This part keeps a spur pinion from creeping off a servo shaft. The pinion's end face has a 14 mm bore, with a 5 mm wide keyway that reaches 9.3 mm from the axis. The shaft ends 5 mm inside that face and has an M5 thread for a cap screw with an 8.5 mm head. A hub 56 mm across turns beside it, 54 mm from axis to axis. Spur teeth give no thrust, so the screw is tightened only lightly and held with threadlocker. Everything runs in grease at up to 3,800 rpm. The yearly number is 300.

The screw head is smaller than the bore, so something has to bridge the two. A standard M5 washer, 10 mm across, would drop into the bore.

The keyway's corner lies √(9.3² + 2.5²) = 9.6 mm from the axis. A disc 22 mm across covers it with 1.4 mm to spare and bears on the pinion all round. The turning hub leaves a radius of 54 − 28 = 26 mm, so 11 mm is well clear.

With no thrust and a lightly tightened screw, 1.9 mm steel sheet is enough; a hard-tightened screw would dish it into the bore. The disc is laser-cut with a 5.5 mm hole, tumbled so that no burr gets into the grease, and zinc-plated.

The part in FreeCAD (millimetres):

```python
"""Small end washer."""

import FreeCAD as App
import Part
from FreeCAD import Vector

CLEAR = {3: 3.4, 4: 4.5, 5: 5.5, 6: 6.6, 8: 9, 10: 11, 12: 13.5}
THIN = 1.9
END = 5


def end_washer(d, size, thick):
    disc = Part.makeCylinder(d / 2, thick)
    hole = Part.makeCylinder(CLEAR[size] / 2, thick + 2, Vector(0, 0, -1))
    return disc.cut(hole)


def make_small_end_washer():
    return end_washer(22, END, THIN)


result = make_small_end_washer()
Part.show(result)
```
